An air cylinder swings a washer's brush arm. At each end its eye turns on an upright pin that is held at one end only, by a horizontal plate 12 mm thick with a 25 mm hole. The eye has a 16 mm bore and is 21 mm wide. The cylinder body is 75 mm square about the eye's centre and must clear the plate by at least 5 mm.

At full supply pressure it pulls or pushes with 2.2 kN. The eye must come off for service without loosening the pin, and the pin must be tightened with ordinary spanners. It works low down, in shampoo water. 480 pins a year.

To clear the cylinder, the eye's centre sits 45.7 mm above the plate, which leaves 8 mm. The 2.2 kN then bends the pin with 100 N m at the plate. A full 24 mm neck takes this at 74 MPa. If the 16.4 mm thread relief stood there instead, it would see 230 MPa, more than 304 stainless safely bears. So the neck fills 10 of the plate's 12 mm, and the M20 thread starts below.

The pin is turned from 36 mm hexagon bar. The hexagon is left 35 mm high as both spacer and spanner grip, and it seats on the plate.

Above it, a 15.96 mm journal, 21.3 mm long, lets the eye turn freely. A groove for a size 12 E-clip holds the eye and releases it quickly.

The part in build123d (millimetres):

```python
"""Cylinder pin."""

from build123d import *

FIT = 0.04  # play of a shaft in a bearing, hub or eye
PIN_D, PIN_AF, PIN_BASE, EYE_W = 16, 36, 35, 21
PIN_THREAD = (20, 29)
PIN_RELIEF = (16.4, 5)
PIN_NECK = (24, 10)
CLIP_D, CLIP_T, PIN_END = 12, 1.3, 3  # DIN 6799, size 12


def stepped(steps, start=0, lead=1):
    """Half section of a turned piece along Z from its (diameter, length) steps, with a lead-in at both ends."""
    points, z = [(0, start)], start
    for diameter, length in steps:
        points += [(diameter / 2, z), (diameter / 2, z + length)]
        z += length
    with BuildSketch(Plane.XZ) as profile:
        Polygon(*points, (0, z), align=None)
        if lead:
            chamfer([v for v in profile.vertices() if v.X > 0 and min(abs(v.Y - start), abs(v.Y - z)) < 0.001], lead)
    return profile.sketch


PIN_JOURNAL, CLIP_GROOVE = EYE_W + 0.3, CLIP_T + 0.05
PIN_SHANK = PIN_THREAD[1] + PIN_RELIEF[1] + PIN_NECK[1]

with BuildPart() as part:
    revolve(stepped([PIN_THREAD, PIN_RELIEF, PIN_NECK, (PIN_D, PIN_BASE), (PIN_D - FIT, PIN_JOURNAL), (CLIP_D, CLIP_GROOVE), (PIN_D - FIT, PIN_END)], -PIN_SHANK), Axis.Z)
    with BuildSketch():
        RegularPolygon(PIN_AF / 2, 6, major_radius=False)
    extrude(amount=PIN_BASE)

result = part.part
```
